Two of these blades lift one rotor that turns anticlockwise seen from above. Each swings freely on a 2 mm peg, 4.7 mm from the rotor's axis, between hub faces 2.5 mm apart and 6.2 mm wide; the hub's core leaves 2.5 mm behind the peg. The blade must fold at least 90° either way and survive hitting furniture. A rotor hovers at 6,700 rpm with 0.30 N and gives 0.46 N at 8,400 rpm. The next rotor's axis is 128 mm away, and an arm passes 6.7 mm below the middle of the hub's gap, and its round end, 18 mm across under the rotor, 4.2 mm below. Edges under 0.3 mm do not fill on our presses. We use 800,000 a year.

A blade this thin has to bend rather than snap, so it is moulded in PA6, parted along its edges.

- The tip is 51.5 mm from the peg, 56 from the rotor's axis, so neighbouring discs stay 16 mm apart.
- The chord peaks at 12.9 mm near the root, and pitch falls from 17.5° to 12° at the tip, where the air meets the blade faster.
- The section is a cambered aerofoil, 1.0 mm thick near the root and 0.5 at the tip. Its trailing edge is 0.35 mm measured upright, because the skin slopes by up to 30° there: square to it that leaves 0.35 × cos 30° = 0.30 mm, which just fills. An edge of 0.3 mm upright would leave only 0.26 to 0.28 mm, and would not.
- The root is 2.2 mm thick in the 2.5 mm gap. The root bears from its flat, 1.9 mm behind the peg, to the hub's rim, 3.1 mm beyond it. At rest that play lets it droop 0.3 in 5.0, or 3.1 mm at the tip; with the blade's own arch and pitch its lowest edge hangs 6.3 mm down, and it still clears the arm.
- At 8,400 rpm a blade of 0.45 g pulls 8.5 N. The 0.8 mm of nylon behind the hole bends at about 15 MPa.
- The root is cut flat 1.9 mm behind the peg, so the gate's stub there clears the hub's core.

The part in CadQuery (millimetres):

```python
"""Blade B."""

import math
import cadquery as cq

PLAY = 0.1
PEG_D = 2
LOBE_W = 4.6
LOBE_T = 2.2
LOBE_L = 6
LOBE_FLAT = 1.9
CAMBER = 0.06  # share of the chord
BLADE_LAND = 0.35  # thickness of the trailing edge, measured upright; square to the sloping skin it is at least 0.3, the least that fills
AEROFOIL = ((0.04, 0.7), (0.16, 0.97), (0.36, 1), (0.62, 0.98), (0.85, 0.85))  # place along the chord, and share of the greatest thickness there
BLADE_ROWS = [  # span, leading edge, trailing edge, height, pitch, thickness
    (3.4, 1.9, -1.9, -0.2, 8, 0.9), (5.5, 3.6, -4.2, -0.3, 12, 1.0), (8, 4.9, -6.6, -0.3, 15, 1.0), (11.5, 5.5, -7.4, -0.2, 17.5, 0.95), (16, 5.5, -7.0, -0.2, 17.5, 0.9),
    (23, 5.2, -6.1, -0.4, 16.5, 0.8), (32, 4.6, -5.0, -0.9, 14.5, 0.7), (42, 3.9, -3.9, -1.6, 13, 0.6), (51.5, 3.3, -2.9, -2.3, 12, 0.5)]


def rates(rows, column):
    """How fast a column of the rows changes along the first."""
    near = [(rows[max(k - 1, 0)], rows[min(k + 1, len(rows) - 1)]) for k in range(len(rows))]
    return [(b[column] - a[column]) / (b[0] - a[0]) for a, b in near]


def blade_rows(count=14):
    """The blade's rows at even steps along a smooth curve through the given ones."""
    slopes = list(zip(*(rates(BLADE_ROWS, column) for column in range(6))))
    rows = []
    for step in range(count):
        x = BLADE_ROWS[0][0] + (BLADE_ROWS[-1][0] - BLADE_ROWS[0][0]) * step / (count - 1)
        k = max(k for k, row in enumerate(BLADE_ROWS[:-1]) if row[0] <= x)
        h = BLADE_ROWS[k + 1][0] - BLADE_ROWS[k][0]
        t = (x - BLADE_ROWS[k][0]) / h
        rows.append([a + t * t * (3 - 2 * t) * (b - a) + h * t * (1 - t) * ((1 - t) * p - t * q) for a, b, p, q in zip(*BLADE_ROWS[k:k + 2], *slopes[k:k + 2])])
    return rows


def camber_line(row):
    """Leading edge, middle and trailing edge of a blade's section."""
    x, lead, trail, z, pitch, _ = row
    rise = math.tan(math.radians(pitch))
    return [cq.Vector(x, y, z + y * rise + bow * CAMBER * (lead - trail)) for y, bow in ((lead, -0.5), ((lead + trail) / 2, 0.5), (trail, -0.5))]


def blade_section(row):
    """A cambered aerofoil: round nose, thickest at a third of the chord, thin trailing edge."""
    lead, middle, trail = camber_line(row)
    camber = cq.Edge.makeThreePointArc(lead, middle, trail)
    stations = [*((along, share * row[5]) for along, share in AEROFOIL), (1 - BLADE_LAND / 3 / camber.Length(), BLADE_LAND)]
    over, under = ([camber.positionAt(along) + cq.Vector(0, 0, side * thick / 2) for along, thick in stations] for side in (1, -1))
    steps = [math.sqrt(along) for along in (*(along for along, _ in AEROFOIL), 1)]
    skin = cq.Edge.makeSpline([*over[::-1], lead, *under], parameters=[*(-step for step in steps[::-1]), 0, *steps])
    return cq.Wire.assembleEdges([skin, cq.Edge.makeThreePointArc(under[-1], trail, over[-1])])


def make_blade_b():
    """Turns anticlockwise from above."""
    lobe = (
        cq.Workplane("XY", origin=(0, 0, -LOBE_T / 2))
        .moveTo(LOBE_L / 2, 0)
        .slot2D(LOBE_L + LOBE_W, LOBE_W)
        .moveTo(0, 0)
        .circle(PEG_D / 2 + PLAY)
        .extrude(LOBE_T)
    )
    # a flat behind the pivot keeps the gate's stub off the hub
    flat = cq.Workplane("XY").box(LOBE_W, LOBE_W, LOBE_T).translate((-LOBE_FLAT - LOBE_W / 2, 0, 0))
    blade = cq.Solid.makeLoft([blade_section(row) for row in blade_rows()])
    return lobe.cut(flat).union(cq.Workplane(obj=blade))


result = make_blade_b()
```
